Carpet, curtains and ceilings must stay off the four propellers of a toy quadcopter; this part covers them from above. Sizes in mm from the craft's centre axis, floor z = 0.

- It stands on four knobs of the guard, on the diagonals at radius 47, tops at z = 23.9.
- Each knob has a through-hole 2.4 wide, from radius 46.35 to 47.8, with a flat underside at z = 20.3.
- Inward of that hole runs a slot 2.0 wide to radius 45.1; its inner wall reaches down to z = 21.1.
- Propellers: Ø30.6, centred at radius 23.3 on the same diagonals; hub tops at z = 25.5.
- Highest point allowed: z = 40.
- The craft weighs 0.19 N and may be picked up by any part of this one. It may also land on it from 1.5 m.
- Fitted by pressing down, removed by hand. 200,000 a year, for a cheap toy.

Four ribs, 2.0 by 1.4 mm, run from a 16.2 mm ring along the diagonals to the knobs. They pass 7 mm above the hubs, and the top ends at z = 34.3. I mould the cage in PP, which bears the snap's strain, with the parting along the middle of the ribs.

A hook under each rib goes through the knob and catches 0.35 mm of its underside. It is 3.7 mm long and thins from 1.05 to 0.9 mm, so snapping in strains it by about 1.5 × 1.05 × 0.35 / 3.7² = 4%. The hole's inner wall catches only its edges, so the heel behind it is the sure stop. The hook's tip hangs below the knob, where a finger can press it free.

Lifting one rib would rock its foot and pull the hook out of its catch. A heel 0.95 mm thick therefore stands in the slot and bears on the inner wall over 2.8 mm. A flat on the rib's end lets the mould form the barb without a side core.

The model, in CadQuery:

```python
"""Top cage."""

import cadquery as cq
from math import cos, hypot, radians, sin, tan

PLAY = 0.1  # a side, between moulded faces
BAND_Z = 21.1
KNOB_R = 47
KNOB_TOP = 23.9
EYE_Z = 20.3
HOOK_W, HOOK_TIP_W, HOOK_TIP_Z = 2.2, 1.5, 18.5
HOOK_T, HOOK_END_T = 1.05, 0.9  # at its root and at its catch, 3.7 lower: 3.6% of strain to snap in
HOOK_R = KNOB_R + 0.7
HOOK_BARB = 0.35
HEEL_GAP, HEEL_W, HEEL_T, HEEL_LEAD_IN = 0.6, 1.8, 0.95, 0.4  # behind the hook, a heel through the knob keeps it in its catch
HEEL_R = HOOK_R - HOOK_T - HEEL_GAP
RING_OD, RING_ID, RING_Z = 16.2, 12.3, 33.6
RIB_W, RIB_T, RIB_EDGE_R, RIB_FLAT = 2, 1.4, 0.5, 16
RIB_ARCS = [(110, 8), (38, 16), (9, 51)]  # radius and degrees, from the ring outward
WEB_R = HEEL_R - HEEL_T  # inner face of a rib's foot
BULB_R, BULB_D, BULB_H = 46.5, 3.5, 1.3  # the round end of a rib, on its knob


def level(z, x=0):
    return cq.Workplane("XY", origin=(x, 0, z))


def lean(height, angle):
    return height * tan(radians(angle))


def slab(points, width):
    """A profile in (radius, z), as wide to either side of a rib's middle."""
    return cq.Workplane("XZ", origin=(0, width / 2, 0)).polyline(points).close().extrude(width)


def rib_path():
    """The middle of a rib in (radius, z), from the end of its level part."""
    x, z, turn = RIB_FLAT, RING_Z, 0
    path = cq.Workplane("XZ").moveTo(x, z)
    for radius, angle in RIB_ARCS:
        cx, cz = x - radius * sin(turn), z - radius * cos(turn)
        middle, end = [(cx + radius * sin(turn + radians(a)), cz + radius * cos(turn + radians(a))) for a in (angle / 2, angle)]
        path = path.threePointArc(middle, end)
        x, z = end
        turn += radians(angle)
    return path.wire()


def hook_window():
    """The flat on a rib's end, past which its barb is moulded."""
    height = KNOB_TOP + BULB_H + 1 - EYE_Z
    growth = 2 * lean(height, 0.6)
    return (
        level(EYE_Z - PLAY, HOOK_R + 1.5 / 2)
        .rect(1.5, BULB_D)
        .workplane(offset=height)
        .rect(1.5 + growth, BULB_D + growth)
        .loft(ruled=True)
    )


def hook():
    """It thins toward its barb, and its tip is led in on three sides."""
    catch, barb = EYE_Z - PLAY, HOOK_R + PLAY + HOOK_BARB
    root, back = HOOK_R - HOOK_T, HOOK_R - HOOK_END_T
    arm = slab([(root - 0.15, KNOB_TOP), (root, KNOB_TOP - 0.25), (back, catch), (back + 0.15, HOOK_TIP_Z), (HOOK_R - 0.1, HOOK_TIP_Z),
                (barb, catch - 0.5), (barb, catch), (HOOK_R, catch), (HOOK_R, KNOB_TOP)], 2 * HOOK_W)
    side = [(HOOK_W / 2, KNOB_TOP), (HOOK_W / 2 - lean(KNOB_TOP - catch, 0.6), catch - 0.7), (HOOK_TIP_W / 2, HOOK_TIP_Z)]
    front = cq.Workplane("YZ").polyline(side + [(-y, z) for y, z in reversed(side)]).close().extrude(barb + 1)
    return arm.intersect(front)


def heel():
    """It bears on the inner wall of the knob's slot down to z = 21.1, so that the rib's foot cannot rock its hook free."""
    height = KNOB_TOP - EYE_Z
    narrowing = 2 * lean(height, 0.6)
    leg = (
        level(KNOB_TOP, WEB_R + HEEL_T / 2)
        .rect(HEEL_T, HEEL_W)
        .workplane(offset=-height)
        .rect(HEEL_T - narrowing, HEEL_W - narrowing)
        .loft(ruled=True)
    )
    return leg.cut(slab([(WEB_R, BAND_Z), (WEB_R, EYE_Z), (WEB_R + HEEL_LEAD_IN, EYE_Z)], 2 * HEEL_W))


def cage_rib():
    path = rib_path()
    knee = min(path.val().positions([n / 200 for n in range(200)]), key=lambda p: abs(p.x - WEB_R))
    profile = (
        cq.Sketch()
        .polygon([(BULB_R, KNOB_TOP), (BULB_R + BULB_D / 2, KNOB_TOP), (BULB_R + BULB_D / 2 - lean(BULB_H, 3), KNOB_TOP + BULB_H),
                  (BULB_R, KNOB_TOP + BULB_H), (BULB_R, KNOB_TOP)])
        .vertices(">XY")
        .fillet(1)
    )
    bulb = (
        cq.Workplane("XZ")
        .placeSketch(profile)
        .revolve(360, (BULB_R, 0, 0), (BULB_R, 1, 0))
        .cut(cq.Workplane("YZ", origin=(WEB_R, 0, KNOB_TOP)).rect(10, 10).extrude(-5))
    )
    section = cq.Sketch().rect(RIB_W, RIB_T).vertices().fillet(RIB_EDGE_R)
    bow = cq.Workplane("YZ", origin=(RIB_FLAT, 0, RING_Z)).placeSketch(section).sweep(path)
    foot = slab([(WEB_R, KNOB_TOP), (BULB_R, KNOB_TOP), (WEB_R, knee.z)], RIB_W + 0.1)  # the rib's foot
    return (
        bulb.union(bow)
        .cut(level(KNOB_TOP, BULB_R).rect(10, 10).extrude(-5))
        .union(foot)
        .union(heel())
        .union(hook())
        .cut(hook_window())
    )


rib = cage_rib()
bar = level(RING_Z).box(2 * RIB_FLAT, RIB_W, RIB_T)
cage = (
    level(RING_Z - RIB_T / 2)
    .circle(RING_OD / 2)
    .extrude(RIB_T)
    .union(bar.rotate((0, 0, 0), (0, 0, 1), 45))
    .union(bar.rotate((0, 0, 0), (0, 0, 1), 135))
    .cut(level(RING_Z - RIB_T).circle(RING_ID / 2).extrude(2 * RIB_T))
)
cage = (
    cage.edges("|Z")
    .filter(lambda e: abs(hypot(e.Center().x, e.Center().y) - RING_OD / 2) < 0.01 and min(abs(e.Center().x), abs(e.Center().y)) > 1)
    .fillet(0.8)
)
cage = (
    cage.faces("|Z")
    .edges()
    .filter(lambda e: hypot(e.Center().x, e.Center().y) < RIB_FLAT - 0.1)
    .fillet(RIB_EDGE_R)
)
for n in range(4):
    cage = cage.union(rib.rotate((0, 0, 0), (0, 0, 1), 45 + 90 * n))

result = cage
```
